Rear half of the shell round a toy robot's left shoulder, 100,000 a year. Origin: where the arm's swing and spread axes cross. x points outward along the swing axis, y along the spread axis, z up; this half fills −y.

- Upper arm: 13.6 mm thick, with a 2 mm web at y = 0 and a 6.1 mm bore on the spread axis. It spreads 8° to 70° from −z. Its block is 19 mm wide; its round body has a radius of 15.3 mm and ends 132° round from the block, over the outside. Both ends of travel need a stop.
- Front half: a spigot 5.9 mm across ends at y = −1.6, with a 2.1 mm hole right through to y = 5.05.
- Torso peg: an 8.2 mm square along x, one corner up, between a flange at x = −10.5 and a collar at x = −12.
- The forearm begins at z = −18.5.
- A 70 N pull at the hand, 78 mm from the origin, along the arm or from front to back, is shared by both halves.
- With the arm down, nothing may show from the front.

Both halves must close round the arm's web and the peg, so I part the shell through the swing axis. Two corners of the peg's square lie on that plane, and each half needs only a V-shaped notch, which the mould releases without a slide.

It is ABS, 1.4 mm thick: a barrel of 17.7 mm radius, flat toward the torso at x = −12 and ending below at z = −16, clear of the forearm. A boss 9.4 mm across runs in to the web. Its 6 mm socket centres the spigot, and a 2.6 mm screw enters from behind through a 6.4 mm well.

The slot takes 7 mm of this half, leaving 0.2 mm beside the arm. Its lower end stops the block at 8°. It runs up to 140°, where the arm's round body ends in that position, so no gap shows. An inner rib meets the same edge at 70°. The front-to-back pull, up to 5.5 N m here, must be tested.

The part in build123d (millimetres):

```python
"""Left shoulder rear."""

import math
from build123d import *

THIN = 1.4  # small shells and ribs
DRAFT = 1
POST_DRAFT = 0.65  # bosses, wells and ribs
BOSS = (5.4, 2.08)
WELL = (7.8, 5.4, 2.9)
PLAY = 0.1  # between pieces that lie still on each other
SHOULDER_R, SHOULDER_HALF, SHOULDER_EDGE, SHOULDER_FLAT, SHOULDER_LOW = 17.7, 17.5, 8, 12, 16
SHOULDER_STEP = ((7.4, -17), (9.2, -12.8), (17, -11.4), (17, -17))  # cut from the lower outer corner (x, z)
SLOT_HALF, SLOT_END = 7, 140  # the slot that the upper arm moves in, and its end from straight down
DISC_D = 15
CAP_SUNK = 0.45
PEG_SQUARE = 5.8
RING_SQUEEZED = 1.15
PIVOT_D = 6
PIVOT_BOSS_D = 9.4
PIVOT_WELL = 6.4
WEB = 2
ELBOW_CAP_LEAD = (0.3, 0.9)
BLOCK_HALF = 9.5
SPREAD_RANGE = (8, 70)


def tan(degrees):
    return math.tan(math.radians(degrees))


def polar(length, degrees):
    return length * math.cos(math.radians(degrees)), length * math.sin(math.radians(degrees))


def across_x(x):
    """The plane at x, drawn in (y, z), looking toward +x."""
    return Plane.YZ.offset(x)


def across_y(y):
    """The plane at y, drawn in (x, z), looking toward -y."""
    return Plane.XZ.offset(-y)


def rect(u0, u1, v0, v1):
    return (u0, v0), (u1, v0), (u1, v1), (u0, v1)


def prism(plane, corners, depth, taper=0, corner=0, grow=0):
    """An outline with round corners, grown all round, and extruded with draft."""
    way = plane.z_dir * math.copysign(1, depth)
    with BuildPart() as body:
        with BuildSketch(plane) as outline:
            Polygon(*corners, align=None)
            if grow:
                offset(amount=grow, kind=Kind.INTERSECTION)
            if corner:
                fillet(outline.vertices(), corner)
        extrude(amount=abs(depth), dir=way)
        if taper:
            draft([face for face in body.faces() if abs(face.normal_at().dot(way)) < 0.5], Plane(plane.origin, z_dir=way), taper)
    return body.solid()


def turned(profile, plane=Plane.XY):
    """A profile (r, z) turned about the plane's normal; a corner (r, z, radius) is rounded."""
    with BuildPart() as body:
        with BuildSketch(Plane.XZ) as section:
            Polygon(*(p[:2] for p in profile), align=None)
            for r, z, radius in (p for p in profile if len(p) == 3):
                fillet(section.vertices().sort_by_distance((r, z))[0], radius)
        revolve(axis=Axis.Z)
    return body.solid().moved(plane.location)


def pilot_hole(top, way, deep, size=BOSS):
    """A drafted core-pin hole for a thread-forming screw, with a lead-in."""
    d = size[1]
    return turned([(0, -0.2), (d / 2 + 0.4, -0.2), (d / 2, 0.3), (d / 2 - deep * tan(0.55), deep), (0, deep)], Plane(top, z_dir=way))


def rib(root, tip, across, width, thick):
    """A flat rib from root to tip, width along across and thick at its tip, with draft."""
    way = Vector(tip) - Vector(root)
    grow = way.length * tan(POST_DRAFT)
    return prism(Plane(root, x_dir=across, z_dir=way), rect(-width / 2, width / 2, -thick / 2, thick / 2), way.length, POST_DRAFT, grow=grow)


PIVOT_SEAT = WEB / 2 + 2.1  # the pivot screw's head, from the middle of the web


def pivot(way, face, screwed, cap_d):
    """One half of a friction pivot that runs from the origin along way out to face, and what is cut out of it.
    The screwed half has a socket; the other has the spigot, and a seat that squeezes the rubber ring against the web.
    Without cap_d the well stays open; a capped screw's well has a lead-in for the ring of its cap."""
    plane, r, boss, well = Plane((0, 0, 0), z_dir=way), PIVOT_D / 2, PIVOT_BOSS_D / 2, PIVOT_WELL / 2
    lean, seat = face * tan(POST_DRAFT), WEB / 2 + RING_SQUEEZED
    recess = [(well + lean, face - CAP_SUNK), (cap_d / 2 + PLAY, face - CAP_SUNK), (cap_d / 2 + PLAY, face + 1)] if cap_d else [(well + lean, face + 1)]
    if screwed and cap_d:
        deep, long = ELBOW_CAP_LEAD
        recess[:1] = [(well + lean, face - CAP_SUNK - long), (well + lean + deep, face - CAP_SUNK)]
    mouth = [*recess, (0, face + 1)]
    if screwed:
        solid = turned([(0, WEB / 2 + 0.02), (boss, WEB / 2 + 0.02), (boss + lean, face - 0.6), (0, face - 0.6)], plane)
        bore = [(0, 0), (r + 0.1, 0), (r, WEB / 2 + 0.6), (WELL[2] / 2, WEB / 2 + 0.6), (WELL[2] / 2, PIVOT_SEAT), (well, PIVOT_SEAT)]
        return solid, [turned(bore + mouth, plane)]
    tip = -WEB / 2 - 0.6
    solid = turned([(0, tip), (r - 0.35, tip), (r - 0.1, tip + 0.3), (r - 0.04, seat), (boss, seat), (boss + lean, face - 0.6), (0, face - 0.6)], plane)
    return solid, [turned([(0, seat + 2.9), (well, seat + 2.9), *mouth], plane), pilot_hole(Vector(way) * tip, way, seat + 3.2 - tip)]


def from_below(length, degrees):
    """A point (x, z) at an angle from straight down toward the outside."""
    return polar(length, degrees - 90)


def shoulder_body(way, depth=0):
    """A barrel with a round edge, flat toward the torso and below."""
    r, low, flat = SHOULDER_R - depth, SHOULDER_LOW - depth, SHOULDER_FLAT - depth
    with BuildPart() as body:
        with BuildSketch(across_y(-way * bool(depth))) as outline:
            Polygon((r, r), (-r - 1, r), (-r - 1, -low), (r, -low), align=None)
            for corner, radius in (((r, r), r - 0.2), ((-r - 1, r), r - 0.2), ((r, -low), low - 0.2), ((-r - 1, -low), SHOULDER_EDGE + 2 - depth)):
                fillet(outline.vertices().sort_by_distance((*corner, 0))[0], radius)
        extrude(amount=SHOULDER_HALF - depth + bool(depth), dir=(0, way, 0), taper=DRAFT)
        fillet(body.faces().sort_by(Axis.Y)[0 if way < 0 else -1].edges(), SHOULDER_EDGE - depth)
        split(bisect_by=Plane((-flat, 0, 0), z_dir=(1, -way * tan(DRAFT), 0)))
    return body.solid()


def shoulder_step(way, grow=0):
    return prism(across_y(0), SHOULDER_STEP, -way * SHOULDER_HALF, -DRAFT, 0.5 + grow, grow)


def shoulder_slot():
    """Its lower end stops the upper arm's block."""
    stop = [Vector(-BLOCK_HALF - 0.02, 0, z).rotate(Axis.Y, -SPREAD_RANGE[0]) for z in (-10, -30)]
    return prism(across_y(SLOT_HALF), (*((p.X, p.Z) for p in stop), (30, -30), (30, 20), from_below(30, SLOT_END), from_below(10, SLOT_END), (6, -6)), 2 * SLOT_HALF)


def peg_square(grow=0):
    d = PEG_SQUARE + grow
    return prism(across_x(-SHOULDER_FLAT - 0.5), ((d, 0), (0, d), (-d, 0), (0, -d)), THIN + 1, corner=1)


way = -1
screwed = True

boss, cuts = pivot((0, way, 0), SHOULDER_HALF, screwed, None if screwed else DISC_D)
stop = SLOT_END - SPREAD_RANGE[0] + SPREAD_RANGE[1]
at = Rot(0, 90 - stop, 0) * Pos(16, 0, 0.82)  # a rib that stops the raised arm
with BuildPart() as half:
    add(shoulder_body(way))
    add(shoulder_body(way, THIN).cut(rib((0, way * 20, 0), (0, 0, 0), (1, 0, 0), 8, 1.5).moved(at), shoulder_step(way, THIN)), mode=Mode.SUBTRACT)
    add([shoulder_slot(), shoulder_step(way), peg_square(PLAY)], mode=Mode.SUBTRACT)
    add(boss)
    add(cuts, mode=Mode.SUBTRACT)

result = half.part
```
